Design the round cap that stands out of a toy car's nose like a large screw head. It sits in a 23.3 mm opening shared by the two body halves, and must stay there when a child pulls with 90 N or the car runs into something. Behind the opening each half has a slot between two ribs, 1.9 mm wide, whose front face lies 2.8 mm behind the nose's outer face at the chin; measured from the cap's axis it runs from 12 to 15.5 mm sideways and from 0.5 to 7 mm upward. The body's floor is 12.9 mm below the axis where the halves meet, and rises by 2° toward each flank. The cap is laid in one half before the other closes over it, with no glue.

With no glue and two closing halves, the simplest hold is a flange that the ribs trap. I make it 30 x 24.4 mm and 1.5 thick, one with the cap. It has 0.2 mm of play on each side in the slot and reaches 3 mm into the ribs at each flank. Its straight lower edge lies 0.7 mm above the body's floor in the middle and 0.3 mm at its ends, 12 mm out, so the cap can't turn. The piece is the same both ways up, so the assembler can't fit it wrongly.

The cap is an ABS moulding, a hollow cup 23 mm across with walls of about 1.6, open at the back for the core. It is gated on the flange, where the mark is hidden. The mock coin slot would leave only about 0.2 mm of wall at its ends, so a pad behind it keeps 1.3 mm under the whole slot.

The part in FreeCAD (millimetres):

```python
"""Nose cap. Its flange lies on z = 0, and it points along z."""

import math
import FreeCAD as App
import Part
from FreeCAD import Vector

WALL = 1.6
THIN = 1.5
DRAFT = 1
CHIN_Z = -7.5
CAP_D, CAP_Z, CAP_FRONT, CAP_SEAT = 23, 7, -235, -211.5
COIN_HALF, COIN_W, COIN_DEEP, COIN_FLOOR = 7, 1.6, 2.8, 1.3
CAP_FLANGE = 15
RIB = 1.2


def rect(x, y, z):
    """A rectangle of half sizes x and y about the z axis."""
    points = [Vector(-x, -y, z), Vector(x, -y, z), Vector(x, y, z), Vector(-x, y, z)]
    return Part.makePolygon(points + points[:1])


def rounded(centres, radius, z):
    """Equal arcs about the centres, anticlockwise from the +x side, joined by lines."""
    sweep = 2 * math.pi / len(centres)
    arcs = []
    for i, (x, y) in enumerate(centres):
        end = math.pi / 2 + i * sweep
        arcs.append(Part.Arc(Part.Circle(Vector(x, y, z), Vector(0, 0, 1), radius), end - sweep, end))
    edges = []
    for a, b in zip(arcs, arcs[1:] + arcs[:1]):
        edges += [a.toShape(), Part.LineSegment(a.EndPoint, b.StartPoint).toShape()]
    return Part.Wire(edges)


def inset(start, end, angle=DRAFT):
    """How far the draft angle moves a side inwards from start to end."""
    return abs(end - start) * math.tan(math.radians(angle))


def pad(centres, radius, start, end, angle=DRAFT):
    """The rounded outline extruded from start to end, narrowing by the draft angle (widening if it is negative)."""
    return Part.makeLoft([rounded(centres, radius, start),
                          rounded(centres, radius - inset(start, end, angle), end)], True, True)


def turned(profile):
    """A profile of (radius, height) revolved about the z axis."""
    points = [Vector(u, 0, v) for u, v in profile]
    face = Part.Face(Part.makePolygon(points + points[:1]))
    return face.revolve(Vector(0, 0, 0), Vector(0, 0, 1), 360)


r, long = CAP_D / 2, CAP_SEAT - CAP_FRONT
floor = long - COIN_DEEP

x, y = CAP_FLANGE - 3, CAP_Z - CHIN_Z - WALL - 0.7 - 3
cap = pad([(x, y), (-x, y), (-x, -y), (x, -y)], 3, 0, THIN)
cap = cap.fuse(turned([(0, 0), (r, 0), (r - 0.3, long - 0.5), (r - 0.8, long), (r - 1.3, long), (r - 5, long - 1.6), (0, long - 2.2)])).removeSplitter()
cap = cap.cut(turned([(0, 0), (r - WALL, 0), (r - WALL - 0.3, long - 2.4), (r - 5, long - 3.4), (0, long - 4)]))

# backs the slot on the inside
top, bottom = floor + 0.4, floor - COIN_FLOOR
x, y, d = r - WALL, COIN_W / 2 + RIB, inset(top, bottom)
rib = Part.makeLoft([rect(x, y, top), rect(x - d, y - d, bottom)], True, True)
cap = cap.fuse(rib).removeSplitter()

# coin slot
cap = cap.cut(pad([(COIN_HALF, 0), (-COIN_HALF, 0)], COIN_W / 2, floor, long + 1, -5))

result = cap.removeSplitter()
Part.show(result)
```
